- Lid over the four C cells that keep a robot's position memory; users open it to change them.
- Datum: the centre of the lid's sealing plane, on top of the battery holder's flange and a foam gasket, which is 1.5 mm thick and is to be pressed to 1 mm.
- Holder flange: 116 x 72 mm, corners 13 mm in radius.
- The cells lie in two rows inside a 106 x 54 mm opening. Their tops stand 2.7 mm above the datum plane, and they must not jump out of their spring contacts when the robot moves.
- Four M3 screws pass through lid and holder at (±35, ±32.5) mm.
- On the outside of the robot's body: wash-down, IP67, occasional knocks.
- 3,000 a year.

The cells stand proud of the sealing plane, so a flat lid cannot close. I raise the middle into a shallow dish with 4 mm of room inside. A room of 3 mm would leave only 0.3 mm over the cells while the foam is 1 mm thick. Nothing stops the screws at that point, though, and they can press the foam flatter: 0.3 mm more, and such a lid would bear on the cells. With 4 mm, 0.3 mm stays free even if the foam is squeezed to nothing, and at 1 mm of foam the cells can rise by 1.3 mm, which still leaves them on their 8 mm contacts.

ABS is tough enough for knocks and moulds cleanly in this simple shape, with no slides. The wall is an even 2 mm in flange and top, which avoids sink marks, and the lid is 6 mm high in all. The raised part also stiffens the flange between the screws, which are 70 mm apart on each long side.

The flange matches the holder's outline, so the foam is pressed over its whole width. The screw holes lie in the flange, outside the dish, and the sides have 3 degrees of draft. Sealing at the short ends, away from the screws, is to be tested.

The part in FreeCAD (millimetres):

```python
"""Battery lid."""

import math
import FreeCAD as App
import Part
from FreeCAD import Vector


def four(x, y):
    return [(x, y), (-x, y), (-x, -y), (x, -y)]


def oblong(x0, x1, y0, y1, r):
    return (x1 - r, y1 - r, r), (x0 + r, y1 - r, r), (x0 + r, y0 + r, r), (x1 - r, y0 + r, r)


DRAFT = 1
COVER_DRAFT = 3
CLEAR = {2: 2.4, 2.5: 2.9, 3: 3.4, 4: 4.5, 5: 5.5, 6: 6.6, 10: 11}
BATTERY_WINDOW = (110, 58)
BATTERY_FLANGE = (116, 72)
BATTERY_CORNER = 13
BATTERY_SPOTS = four(35, 32.5)
LID = 6


def outline(corners, z, inset=0.0):
    """The wire round the four corner circles of an oblong, at height z."""
    arcs = [
        Part.makeCircle(r - inset, Vector(x, y, z), Vector(0, 0, 1), 90 * k, 90 * (k + 1))
        for k, (x, y, r) in enumerate(corners)
    ]
    edges = []
    for arc, following in zip(arcs, arcs[1:] + arcs[:1]):
        edges.append(arc)
        edges.append(Part.makeLine(arc.valueAt(arc.LastParameter), following.valueAt(following.FirstParameter)))
    return Part.Wire(edges)


def prism(corners, z0, z1, taper=0.0, edge=0.0, inset=0.0):
    """An oblong pushed up from z0 to z1, narrowing by taper, with its far edge rounded."""
    narrowing = (z1 - z0) * math.tan(math.radians(taper))
    body = Part.makeLoft([outline(corners, z0, inset), outline(corners, z1, inset + narrowing)], True, True)
    if edge:
        body = body.makeFillet(edge, [e for e in body.Edges if e.CenterOfMass.z > z1 - 0.001])
    return body


def rod(d, x, y, z0, z1, taper=0.0):
    r = d / 2
    return Part.makeCone(r, r - (z1 - z0) * math.tan(math.radians(taper)), z1 - z0, Vector(x, y, z0))


def centred(size, r):
    return oblong(-size[0] / 2, size[0] / 2, -size[1] / 2, size[1] / 2, r)


CAP_FLANGE = 2


def battery_lid_forms():
    flange = prism(centred(BATTERY_FLANGE, BATTERY_CORNER), 0, CAP_FLANGE, COVER_DRAFT)
    cap = prism(centred(BATTERY_WINDOW, 6), 0, LID, COVER_DRAFT, 3)
    outer = flange.fuse(cap).removeSplitter()
    outer = outer.cut([rod(CLEAR[3], x, y, -1, 3, -DRAFT) for x, y in BATTERY_SPOTS])
    return outer, prism(centred(BATTERY_WINDOW, 6), -1, LID - CAP_FLANGE, COVER_DRAFT, 1, CAP_FLANGE)


outer, room = battery_lid_forms()

result = outer.cut(room).removeSplitter()
Part.show(result)
```
